Background: in a prosthetic shin, a lithium pouch cell lies in an open plastic tray of flame-retardant PA6. The tray needs a lid.

- Rim of the tray: 37.3 x 56.3 mm outside, 34.8 x 53.8 mm inside.
- Cell: its face is 0.3 mm below the rim. It is 34 mm wide, and its two long edges are rounded by about 2 mm. At the top end there is a gap of 1.9 mm between cell and tray wall.
- The lid has to find its own place while the glue sets, without pressing on the cell's face.
- Cell and tray are replaced together, so the lid need never open.
- It may stand at most 2 mm above the rim, and must not catch on leads as the tray is put in.
- A cell fault must not set it alight. Need: 3,000 a year.

The lid is a flat plate, 1.7 mm thick and flush with the tray's outside, glued to the rim. It is moulded in PA6 V0, like the tray, so one adhesive suits both and the flame rating is kept.

Locating it is the main difficulty, since the cell nearly fills the opening. The free places are beside the cell's rounded long edges and in the gap at its top. Two lips, 0.5 mm wide, 0.5 mm deep and 10 mm long, go down beside the edges near the bottom end. A third, 34 mm long, 1 mm wide and 0.8 mm deep, goes into the top gap. The side lips reach 0.2 mm past the cell's face and the third 0.5 mm, but only where the cell is rounded away or absent. With cell and lid in the middle, the side lips clear the pouch by about 0.5 mm.

They need that much. The cell can lie 0.3 mm to one side and the lid 0.2 mm to the other; a side lip 0.8 mm wide and deep would then dig up to 0.3 mm into the pouch, while these still clear it by 0.2 mm. A pouch cell also swells with age, by up to about a tenth of its thickness: 0.7 mm for this one of 7 mm, where a flat underside would leave 0.3 mm. So the plate has a hollow in its underside, 0.5 mm deep and 33 mm wide, over the cell's whole length. That leaves 0.8 mm, and the lid still stands less than 2 mm above the rim. The cell swells most in the middle of its face, and little at the rounded edges beside the lips.

The outer edge is chamfered by 0.85 mm all round, so that leads slide over it.

The part in CadQuery (millimetres):

```python
"""Cell cap. The tray's lid; its lips go in beside the cell's rounded edges and into the gap at its top.
A hollow in its underside leaves the cell room to swell.

Drawn in its place in the shin: x points out of the tray, whose rim lies at x = 27.3, and z points to the cell's top end."""

import cadquery as cq

SIDES = (1, -1)  # the cell's two long edges, on its +y and -y sides
CELL_T, CELL_W, CELL_L, CELL_AT, CELL_PLAY, CRADLE_T, CELL_CAP_T = 7, 34, 51.5, (20, 12.5, -109), 0.3, 1.5, 1.7
HOLLOW_W, HOLLOW_T = 33, 0.5  # the cell swells by up to 0.7 mm with age
CELL_FLOOR, CELL_ROOF = CELL_AT[2] - CELL_L / 2, CELL_AT[2] + CELL_L / 2 + 1.5
TRAY_RIM = CELL_AT[0] + CELL_T + CELL_PLAY
TRAY_R = 0.8


def rim_plane(z):
    """A workplane on the tray's rim, centred on the cell's width, at height z."""
    return cq.Workplane("YZ", origin=(TRAY_RIM, CELL_AT[1], z))


play = CELL_PLAY + CRADLE_T - 0.15
cap = (
    rim_plane((CELL_FLOOR + CELL_ROOF) / 2)
    .rect(CELL_W + 2 * play, CELL_ROOF - CELL_FLOOR + 2 * play)
    .extrude(CELL_CAP_T)
    .edges("|X")
    .fillet(TRAY_R + play - CELL_PLAY)
    .faces(">X")
    .chamfer(CELL_CAP_T / 2)
)

hollow = rim_plane(CELL_AT[2]).rect(HOLLOW_W, CELL_L + 2 * CELL_PLAY).extrude(HOLLOW_T)
top_lip = rim_plane(CELL_ROOF - 0.5).rect(CELL_W, 1).extrude(-0.8)
# the side lips are thin and shallow, to clear the pouch when it lies to one side
side_lips = (
    rim_plane(CELL_FLOOR + 0.5)
    .pushPoints([(side * (CELL_W / 2 - 0.05), 5) for side in SIDES])
    .rect(0.5, 10)
    .extrude(-0.5)
)

result = cap.cut(hollow).union(top_lip).union(side_lips)
```
